The input shaft of a robot wrist's bend reducer passes through one cheek of the forearm's fork. This part carries the shaft and joins cheek and reducer.

Depths run inward from the cheek's outer seat face, a recess 49 mm across.

- Cheek: 30 mm bore, 6 mm thick. The reducer's output lies against its inner side.
- Reducer: a 30 mm recess from 6 to 8 mm deep, then a 20 H7 bore. It has eight M4 threads on a 38 mm circle, and the cheek has matching holes. The joint passes 39 N m at peak.
- A 2 mm O-ring on the recess's floor must be squeezed by a quarter.
- The 8 mm shaft runs in a 688 bearing (16 x 5) at 13 to 18 mm deep, and a 698 (19 x 6) from 2 mm deep to 4 mm outside.
- The reducer's spinning hub starts at 20 mm deep, the belt pulley 8 mm outside.
- Belt pull is about 80 N, 14 mm outside.
- 1,500 a year.

One turned bush can centre the reducer, the cheek and the shaft together, which is why I do not split it. Everything is concentric, so C45 steel is turned and then drilled, and oiled against rust.

The nose is 20 mm across and fits the reducer's bore. With the 688's 16 mm seat inside, 2 mm of wall remains, thin but sound in steel. It ends at 18 mm, 2 mm short of the spinning hub. A 30 mm step centres the cheek. Its shoulder, 6.5 mm deep, leaves 1.5 mm for the 2 mm O-ring.

The 46 mm flange is 4 mm thick. Eight 4.5 mm holes let the screws clamp flange, cheek and reducer in one stack. The larger bearing sits outermost because the belt overhangs it: 80 × 29.5 / 16.5 = 143 N there, and 63 N at the inner one. Both seats have 0.02 mm of play, so the outer rings slide in; retaining compound then fixes them, so that they cannot creep.

The model, in build123d:

```python
"""Bend cartridge. z runs outward along the shaft from the wrist's centre; the cheek's outer seat face is at z = 47."""

import math
from typing import NamedTuple
from build123d import *

FRONT = Vector(1, 0, 0)
LEFT = Vector(0, 1, 0)
UP = Vector(0, 0, 1)
ORIGIN = Vector(0, 0, 0)
CUT = Mode.SUBTRACT
PITCH = {3: 0.5, 4: 0.7, 5: 0.8, 6: 1, 8: 1.25, 10: 1.5, 12: 1.75, 16: 2}
CLEARANCE = {3: 3.4, 4: 4.5, 5: 5.5, 6: 6.6, 8: 9, 10: 11, 16: 18}
STOCK = 3
LEAD_IN = 0.5
RAMP, RAMP_ANGLE = 2.5, 20  # the lead-in of a bore that an O-ring enters
SLIDING, PILOT_PLAY = 0.02, 0.016  # an outer ring's play in its H7 seat, and an h6 pilot's


class Holes(NamedTuple):
    """Like holes, from points on a face that looks toward out. spot: diameter and height of a counterbore above them."""
    points: list
    out: Vector
    d: float
    depth: float
    kind: str = "drilled"  # or "tapped" (blind), "tapped through", "reamed", "passage" (it ends in the drill's point)
    spot: tuple = ()
    fine: float = 0  # the pitch of a fine thread

    @property
    def pitch(self):
        return self.fine or PITCH[self.d]


class Seat(NamedTuple):
    """A stepped bore from a point on a face: (diameter, depth) for each step. stock: the metal cleared above that face."""
    at: tuple
    out: Vector
    steps: list
    stock: float = STOCK + 1
    sealed: float = 0  # the diameter of the step that an O-ring enters


class Flat(NamedTuple):
    """A milled face or pocket floor: an outline on a plane, cleared to the height stock toward out."""
    on: Plane
    out: Vector
    circles: list
    stock: float = STOCK + 1


def facing(at, out, x_dir=None):
    """The plane through a point that looks toward out."""
    return Plane(at, x_dir=x_dir or (LEFT if abs(out.X) > 1e-6 else FRONT), z_dir=out)


def spread(plane, points):
    return [plane.from_local_coords(p[:2]) for p in points]


def polar(radius, degrees):
    return radius * math.cos(math.radians(degrees)), radius * math.sin(math.radians(degrees))


def bolt_circle(at, out, pitch_d, count, start=None):
    """Evenly spaced points, half a step off the axes unless start is given."""
    start = 180 / count if start is None else start
    return spread(facing(at, out), [polar(pitch_d / 2, start + k * 360 / count) for k in range(count)])


WAVE_LENGTH = 22
WAVE_FACE = 24
WAVE_OUTER_BOLTS = (38, 8)
WAVE_HUB = 10
BEND_BORE = 20
SMALL_BEARING = (8, 19, 6)
BEND_BEARING = (30, 42, 7)
NOSE_BEARING = (8, 16, 5)  # inside the bend reducer's bore
GLAND_DEPTH = 1.5
CHEEK_IN = 41
CHEEK_WEB = 47
CARTRIDGE_D = BEND_BEARING[0]
CARTRIDGE_FACE = 51
BEND_SEAT_Y = CHEEK_IN - WAVE_FACE


def wrapped(circles):
    """The way of a band laid anticlockwise round circles (u, v, r): start, middle and end of the arc on each. A negative r is a hollow."""
    normals = [math.atan2(b[1] - a[1], b[0] - a[0]) - math.acos((a[2] - b[2]) / math.dist(a[:2], b[:2]))
               for a, b in zip(circles, circles[1:] + circles[:1])]
    arcs = []
    for k, (u, v, r) in enumerate(circles):
        sweep = (normals[k] - normals[k - 1]) % math.tau - (math.tau if r < 0 else 0)
        arcs.append([(u + r * math.cos(normals[k - 1] + f * sweep), v + r * math.sin(normals[k - 1] + f * sweep)) for f in (0, 0.5, 1)])
    return arcs


def outline(circles, on=Plane.XY):
    """A sketch of arcs joined by their tangents."""
    arcs = wrapped(circles)
    with BuildSketch(on) as sketch:
        with BuildLine():
            for arc, following in zip(arcs, arcs[1:] + arcs[:1]):
                ThreePointArc(*arc)
                Line(arc[2], following[0])
        make_face()
    return sketch.sketch


def polygon(points, on=Plane.XY):
    """A sketch through points (u, v), rounded where one has a radius as well."""
    with BuildSketch(on) as sketch:
        with BuildLine():
            Polyline(*(p[:2] for p in points), close=True)
        make_face()
        for u, v, r in (p for p in points if len(p) == 3):
            fillet(sketch.vertices().sort_by_distance((u, v, 0))[0], r)
    return sketch.sketch


def turn(profile, on=Plane.XY, mode=Mode.ADD):
    """Revolves a half section (radius, height) about the plane's normal."""
    revolve(polygon(profile, Plane(on.origin, x_dir=on.x_dir, z_dir=-on.y_dir)), Axis(on.origin, on.z_dir), mode=mode)


def pad(circles, on, out, height, taper=0, mode=Mode.ADD):
    """Extrudes an outline toward out; it narrows by the draft angle taper."""
    face = outline(circles, on).face()
    extrude(face if face.normal_at().dot(out) > 0 else -face, height, taper=taper, mode=mode)


def cut_profile(cut):
    """The half section of what a seat or a hole takes away."""
    if isinstance(cut, Seat):
        points, top = [(0, cut.stock)], cut.stock
        for d, depth in cut.steps:
            wide, deep = (RAMP * math.tan(math.radians(RAMP_ANGLE)), RAMP) if d == cut.sealed else (LEAD_IN, LEAD_IN)
            points += [(d / 2 + wide, top), (d / 2, top - deep)] if depth and depth + top > 2 * LEAD_IN else [(d / 2, top)]
            points.append((d / 2, top := -depth))
        return points + [(0, top)]
    points = [(0, cut.spot[1]), (cut.spot[0] / 2, cut.spot[1]), (cut.spot[0] / 2, 0)] if cut.spot else [(0, 0)]
    points += [(cut.d / 2, 0), (cut.d / 2, -cut.depth)]
    if cut.kind != "tapped":
        return points + [(0, -cut.depth - 0.3 * cut.d * (cut.kind == "passage"))]
    core, bottom = (cut.d - cut.pitch) / 2, -cut.depth - 3 * cut.pitch
    return points + [(core, -cut.depth), (core, bottom), (0, bottom - 0.36 * core)]


def cutter(cut):
    with BuildPart() as tool:
        turn(cut_profile(cut), Plane.XY.rotated((0, 0, 10)))
    return tool.part


def machine(*cuts):
    """Cuts faces, seats and holes from the piece in hand."""
    for cut in cuts:
        if isinstance(cut, Flat):
            pad(cut.circles, cut.on, cut.out, cut.stock, mode=CUT)
        else:
            tool = cutter(cut)
            add([facing(at, cut.out).location * tool for at in ([cut.at] if isinstance(cut, Seat) else cut.points)], mode=CUT, clean=False)


def through(points, d, top, depth=None, kind="drilled", spot=()):
    """Holes down from the level top, at points (x, y)."""
    return Holes([Vector(*tuple(p)[:2], top) for p in points], UP, d, depth or top, kind, spot)


def circle_of(pitch_d, count):
    return bolt_circle(ORIGIN, UP, pitch_d, count)


SEAT_R, CARTRIDGE_FLANGE_R = (SMALL_BEARING[1] + SLIDING) / 2, 23
BEND_BEARING_Y = BEND_SEAT_Y + WAVE_HUB + 2  # the cartridge pilots in the hollow reducer's bore, and carries the shaft next to the wave generator
BEND_RING_Y = BEND_SEAT_Y + WAVE_LENGTH + GLAND_DEPTH  # its shoulder presses an O-ring into the reducer's recess


def cartridge_section(inner_end, bearing, nose, underside):
    """A flanged bush with a bearing seat in each end; bearing: the one at its inner end."""
    inner, outer, seat, bore = inner_end + bearing[2], CARTRIDGE_FACE - SMALL_BEARING[2], (bearing[1] + SLIDING) / 2, bearing[1] / 2 - 1.5
    return [(seat + 0.3, inner_end), *nose, (nose[-1][0], underside), (CARTRIDGE_FLANGE_R, underside), (CARTRIDGE_FLANGE_R, CARTRIDGE_FACE),
            (SEAT_R + 0.3, CARTRIDGE_FACE), (SEAT_R, CARTRIDGE_FACE - 0.3), (SEAT_R, outer), (bore, outer), (bore, inner), (seat, inner), (seat, inner_end + 0.3)]


BEND_CARTRIDGE = cartridge_section(BEND_BEARING_Y, NOSE_BEARING, [
    (BEND_BORE / 2 - LEAD_IN, BEND_BEARING_Y), *(((BEND_BORE - PILOT_PLAY) / 2, y) for y in (BEND_BEARING_Y + 1.5, BEND_RING_Y)),
    (CARTRIDGE_D / 2 - 0.3, BEND_RING_Y), ((CARTRIDGE_D - PILOT_PLAY) / 2, BEND_RING_Y + 0.6)], CHEEK_WEB)
BEND_CARTRIDGE_CUTS = [through(circle_of(*WAVE_OUTER_BOLTS), CLEARANCE[4], CARTRIDGE_FACE, CARTRIDGE_FACE - CHEEK_WEB)]

with BuildPart() as cartridge:
    turn(BEND_CARTRIDGE)
    machine(*BEND_CARTRIDGE_CUTS)

result = cartridge.part
```
